- One side cover of a robot cart with mains inside (flame rating V0). Outer face 170 mm from the middle.
- Datum: floor under the arm axis; x forward, z up.
- Outline shared with the neighbours, corners (x, z): (−536, 836), (−392, 910), (−208, 910), (84, 754), (84, 177), (−235, 177), (−381.5, 228), (−381.5, 698), (−520, 766).
- The top and front panels end 156.5 mm from the middle, the rear panel at 109.5 mm.
- A handle is screwed through the shell into a steel plate 160 mm from the middle: two M6 at x −396 and −230, z 851; pads 34 mm across. The shell must not carry its pull.
- Stop button for a 22 mm hole at x −131, z 761.
- Pegs glued inside hold the free edges.
- Warm electronics behind x −263 to 28, z 217 to 575; fingers kept out.
- 200 a year.

This is a pan with one open side, so I vacuum-form it from 3 mm flame-retardant ABS with 3° of draft, and let the router trim and drill it.

The skirt has two depths. It is 13 mm along the front and top, where the middle panels come close to the flank, and 60 mm round the back, where it meets the narrower rear panel. Both leave a half-millimetre seam. Edges are rounded 10 mm, and up to 45 mm at the back, which also helps the sheet to draw.

The handle sits in a recess 7 mm deep. With the 3 mm wall its back then lies on the steel plate, so the screws clamp the skin flat and the pull goes into steel.

Heat leaves through three curved fields of 4 mm holes, 10 mm apart in staggered rows, drilled after forming. The stop button gets a 22.5 mm hole.

The part in CadQuery (millimetres):

```python
"""Far shell, on the cart's left. Its outer face is z = 0, with +z outward; y is the height over the floor, and x runs from the arm's axis to the rear, against the cart's x."""

import math
import cadquery as cq

SKIN = 3
SHELL_DEPTH, SHELL_RIM = 60, 13
REAR_X, FRONT_X, TOP_Z, BOTTOM_Z = -381.5, 84, 910, 177
FLANK = [(-536, 836, 12, 10), (-392, TOP_Z, 30, 10), (-208, TOP_Z, 70, 10), (FRONT_X, 754, 160, 10), (FRONT_X, BOTTOM_Z, 66, 10), (-235, BOTTOM_Z, 190, 10), (REAR_X, 228, 75, 45), (REAR_X, 698, 75, 45), (-520, 766, 26, 16)]
GAP = 0.5  # seams between panels
TOP_FOOT = 831
WRAP_X = -240
HANDLE_X = -313
HANDLE_Z = 851
HANDLE_SPAN = 166
DISH = (29, 19, 7)  # the handle's recess: half height at the flank, at its floor, depth
STOP_X, STOP_Z = -131, 761
VENT_D, VENT_PITCH = 4, 10
FLANK_VENTS = [[(-165, 538), (-205, 550), (-252, 543), (-298, 507), (-315, 474), (-297, 434), (-253, 433), (-224, 468), (-203, 513)],
               [(-86, 410), (-145, 392), (-192, 406), (-224, 432), (-282, 404), (-258, 373), (-201, 348), (-149, 336), (-105, 368)],
               [(-157, 316), (-218, 326), (-283, 358), (-272, 311), (-234, 268), (-178, 253)]]  # far flank: three sweeps, x and z


def corners(outline):
    """For each corner (x, y, radius) of a clockwise outline: its arc's centre, signed radius, and the angles of the outward normal at its ends."""
    arcs = []
    for before, here, after in zip(outline[-1:] + outline, outline, outline[1:] + outline[:1]):
        a0 = math.atan2(here[1] - before[1], here[0] - before[0]) + math.pi / 2
        turn = (math.atan2(after[1] - here[1], after[0] - here[0]) + math.pi / 2 - a0 + math.pi) % math.tau - math.pi
        r = math.copysign(here[2], -turn)
        reach = r / math.cos(turn / 2)
        centre = cq.Vector(here[0] - reach * math.cos(a0 + turn / 2), here[1] - reach * math.sin(a0 + turn / 2), 0)
        arcs.append((centre, r, a0, a0 + turn))
    return arcs


def normal(angle):
    return cq.Vector(math.cos(angle), math.sin(angle), 0)


def band(wires, ruled=False):
    """The face that a loft lays from its first ring to its last, without the ends."""
    return max(cq.Solid.makeLoft(wires, ruled).Faces(), key=lambda f: len(f.Vertices()))


def pan(outline, depth, wall=0.0, draft=3):
    """A formed pan with its face on z = 0 and its skirt toward -z, or the tool inside that wall. The face's edge is rounded by each corner's fourth number."""
    arcs, spots = corners(outline), []
    for k, (c, r, a0, a1) in enumerate(arcs):
        (c2, r2, b0, _), edge, next_edge = arcs[(k + 1) % len(arcs)], outline[k][3], outline[(k + 1) % len(arcs)][3]
        steps = max(2, round(abs(a1 - a0) / 0.3), round(abs(r * (a1 - a0)) / 45))
        for i in range(steps):
            a = a0 + (a1 - a0) * i / steps
            spots.append((c + normal(a) * r, normal(a), edge))
        start, end = c + normal(a1) * r, c2 + normal(b0) * r2
        steps = max(1, round((end - start).Length / 22))
        for i in range(steps):
            t = (1 - math.cos(math.pi * i / steps)) / 2
            spots.append((start + (end - start) * t, normal(a1), edge + (next_edge - edge) * t * t * (3 - 2 * t)))

    run = [0.0]
    for a, b in zip(spots, spots[1:] + spots[:1]):
        run.append(run[-1] + (b[0] - a[0]).Length)

    last = math.radians(90 - draft)
    rings = []
    for k in range(6):
        t = last * k / 5
        rings.append([p - n * (e - (e - wall) * math.sin(t)) - cq.Vector(0, 0, e - (e - wall) * math.cos(t)) for p, n, e in spots])
    lean = math.tan(math.radians(draft))
    rings.append([q + (n * lean - cq.Vector(0, 0, 1)) * (depth + q.z) for q, (_, n, _) in zip(rings[-1], spots)])

    wires = [cq.Wire.assembleEdges([cq.Edge.makeSpline(ring, periodic=True, parameters=run)]) for ring in rings]
    faces = [cq.Face.makeFromWires(wires[0]), band(wires[:-1]), band(wires[-2:], ruled=True), cq.Face.makeFromWires(wires[-1])]
    return cq.Workplane(obj=cq.Solid.makeSolid(cq.Shell.makeShell(faces)).fix())


HANDLE_SCREWS = [(HANDLE_X + side * HANDLE_SPAN / 2, HANDLE_Z) for side in (-1, 1)]


def dish(wall=0.0):
    """The recess that the handle lies in, or its bulge inside that wall."""
    top, floor, deep = DISH
    slope = (top - floor) / deep
    grow = wall * (math.hypot(1, slope) - slope)
    rise = deep + wall + 1
    low = 2 * (floor + grow)
    high = 2 * (floor + grow + slope * rise)
    return (
        cq.Workplane("XY", origin=(HANDLE_X, HANDLE_Z, -deep - wall))
        .slot2D(HANDLE_SPAN + low, low)
        .workplane(offset=rise)
        .slot2D(HANDLE_SPAN + high, high)
        .loft(ruled=True)
    )


def shell_tool(depth, wall=SKIN):
    return pan(FLANK, depth, wall).cut(dish(wall))


def make_near_shell():
    """The opposite side's cover, which the far shell mirrors; here x runs forward. Its flank is z = 0. It wraps round the back and the nose under the screen, and elsewhere leaves room for the top and front panels."""
    room = (
        cq.Workplane("XY", origin=(0, 0, -SHELL_RIM))
        .polyline([(-600, TOP_FOOT - GAP), (-480, TOP_FOOT - GAP), (-480, 800), (WRAP_X, 800), (WRAP_X, 100), (150, 100), (150, 1000), (-600, 1000)])
        .close()
        .extrude(-SHELL_DEPTH)
    )
    screws = cq.Workplane("XY", origin=(0, 0, -DISH[2])).pushPoints(HANDLE_SCREWS).circle(7 / 2).extrude(-SKIN)
    stop = cq.Workplane("XY").center(STOP_X, STOP_Z).circle(22.5 / 2).extrude(-SKIN)
    return shell_tool(SHELL_DEPTH, 0).cut(shell_tool(SHELL_DEPTH + 2)).cut(room).cut(screws).cut(stop)


def flank_vents():
    """Staggered rows of holes within the three sweeps, as the far shell lies."""
    sweeps = [cq.Workplane("XY").polyline(points).close().extrude(1, both=True).val() for points in FLANK_VENTS]
    grid = [(REAR_X + (u + v % 2 / 2) * VENT_PITCH, BOTTOM_Z + v * 0.9 * VENT_PITCH) for v in range(45) for u in range(32)]
    places = [(-x, z) for x, z in grid if any(sweep.isInside(cq.Vector(x, z, 0)) for sweep in sweeps)]
    return cq.Workplane("XY").pushPoints(places).circle(VENT_D / 2).extrude(-SKIN)


result = make_near_shell().mirror("YZ").cut(flank_vents())
```
